- A box on the back of a robot's base that holds its sockets and shields the wiring behind them. Positions are from the centre of its mounting face.
- Mounting: a flat panel with M3 threads at (±37.5, ±41.5). Other screw heads on that panel limit the box to 90 mm wide.
- Power socket at (7, 11), fitted from inside so that it comes away with its wires: body 35.6 mm, flange 42 x 42 x 3.5 mm with four M3 threads on a 49.5 mm circle at 45°. Its tail reaches 7 mm behind the flange's seat.
- Encoder socket at (-26, -17), male M16 x 1.5.
- Battery holder at (-4, -30), male M20 x 1.5, 60 mm long. It may pass through the panel.
- A cable gland stands 23 mm up from the panel at (24, -16).
- The earth lead is fastened here on its way to the base, on an M4 x 10 screw at (-28, 22) that is reached from the panel side. Its captive washers and the lug take up 2.7 mm of that length.
- Plugs are pushed and pulled by hand. Indoors, 800 a year.

Earth decides the material: the lead is fastened to this box, so it must be metal. At 800 a year I sand cast it in A356 round one core and mill both faces. The outside has 1° of draft, so the side walls thin from 4.5 mm at the panel to 3.7 mm at the socket face.

The box is 84 x 92 mm and stands 51 mm off the panel. The power socket's tail then ends 39 mm from the panel, which leaves 16 mm beyond the gland for the wires to turn.

The socket face is 6.5 mm thick, so the M16 and M20 threads are cut straight into it. Behind the power socket it is milled to 5 mm, which gives the flange a flat seat.

Each corner is notched by 9 mm down to a 6.5 mm foot. The mounting screws stand in these notches, within the outline and within reach of a straight key. A rib inside carries the earth thread, faced 14 mm from the panel.

CAD program (CadQuery, mm):

```python
"""Connector housing."""

import cadquery as cq

DRAFT = 1
STOCK = 1.5
WALL = 4.5
PITCH = {2.5: 0.45, 3: 0.5, 4: 0.7, 5: 0.8, 8: 1, 12: 1.5, 14: 1.5, 16: 1.5, 20: 1.5}
CLEAR = {2.5: 2.9, 3: 3.4, 4: 4.5, 5: 5.5, 8: 9}
EARTH_THREAD = 8.5
TIE_SEAT = 16

HOUSING = (84, 92)
HOUSING_H = 51
HOUSING_NOTCH = 9
HOUSING_FOOT = 6.5
HOUSING_HOLES = [(x, y) for x in (-37.5, 37.5) for y in (-41.5, 41.5)]
POWER_AT = (7, 11)
POWER_BORE = 36
POWER_SEAT, POWER_Z = (47, 47, 9.5), HOUSING_H - HOUSING_FOOT + STOCK
POWER_PCD = 49.5
SIGNAL_AT = (-26, -17)
SIGNAL_M = 16
HOUSING_EARTH = (-28, 22, 14)
HOLDER_M = 20
HOLDER_AT = (-4, -30)


def panel(w, h, r, z0, z1, x=0, y=0):
    return cq.Workplane(origin=(x, y, z0)).rect(w, h).extrude(z1 - z0).edges("|Z").fillet(r)


def tapped(m, z0, z1, at):
    """A blind thread from z0 to z1; the tap drill goes three pitches further."""
    thread = cq.Workplane(origin=(*at, z0)).circle(m / 2).extrude(z1 - z0)
    drill = cq.Workplane(origin=(*at, z1)).circle((m - PITCH[m]) / 2).extrude(3 * PITCH[m])
    return thread.union(drill)


def housing_outline(inset, r=2):
    x, y, n = HOUSING[0] / 2 - inset, HOUSING[1] / 2 - inset, HOUSING_NOTCH
    corner = [(x, y - n), (x - n, y - n), (x - n, y)]
    points = [(i * a, j * b) for i, j in ((1, 1), (-1, 1), (-1, -1), (1, -1)) for a, b in corner[::i * j]]
    return (
        cq.Sketch()
        .polygon(points + points[:1])
        .vertices("not (>X or <X or >Y or <Y)")
        .fillet(3.5)
        .reset()
        .vertices(">X or <X or >Y or <Y")
        .fillet(r)
        .reset()
    )


# Room inside the casting, less the earth boss on its wall
room = (
    cq.Workplane(origin=(0, 0, -STOCK))
    .placeSketch(housing_outline(WALL, 4))
    .extrude(HOUSING_H - HOUSING_FOOT + STOCK)
    .faces(">Z")
    .edges()
    .fillet(2.5)
    .cut(panel(20, 10, 4, HOUSING_EARTH[2] - STOCK, HOUSING_H, HOUSING_EARTH[0] - 5, HOUSING_EARTH[1]))
)

# Drafted casting with its foot
foot = (
    cq.Workplane(origin=(0, 0, -STOCK))
    .placeSketch(cq.Sketch().rect(HOUSING[0] - 1, HOUSING[1] - 1).vertices().fillet(4).reset())
    .extrude(HOUSING_FOOT + STOCK, taper=DRAFT)
)
casting = (
    cq.Workplane(origin=(0, 0, -STOCK))
    .placeSketch(housing_outline(0))
    .extrude(HOUSING_H + 2 * STOCK, taper=DRAFT)
    .union(foot)
    .cut(room)
)

# Machined ends, foot holes and power seat
housing = (
    casting
    .intersect(cq.Workplane().box(*HOUSING, HOUSING_H, centered=(True, True, False)))
    .cut(cq.Workplane().pushPoints(HOUSING_HOLES).circle(CLEAR[3] / 2).extrude(HOUSING_FOOT))
    .cut(panel(*POWER_SEAT, POWER_Z - STOCK - 3, POWER_Z, *POWER_AT))
)

# Openings in the roof
roof_z = HOUSING_H - HOUSING_FOOT - 1
for d, at in ((POWER_BORE, POWER_AT), (SIGNAL_M, SIGNAL_AT), (HOLDER_M, HOLDER_AT)):
    housing = housing.cut(cq.Workplane(origin=(*at, roof_z)).circle(d / 2).extrude(HOUSING_H - roof_z))
housing = housing.cut(
    cq.Workplane(origin=(*POWER_AT, roof_z))
    .polarArray(POWER_PCD / 2, 45, 360, 4)
    .circle(CLEAR[3] / 2)
    .extrude(HOUSING_H - roof_z)
)

# Earth seat and thread
housing = housing.cut(
    cq.Workplane(origin=(*HOUSING_EARTH[:2], 0)).circle(TIE_SEAT / 2).extrude(HOUSING_EARTH[2])
).cut(tapped(4, HOUSING_EARTH[2], HOUSING_EARTH[2] + EARTH_THREAD, HOUSING_EARTH[:2]))

result = housing
```
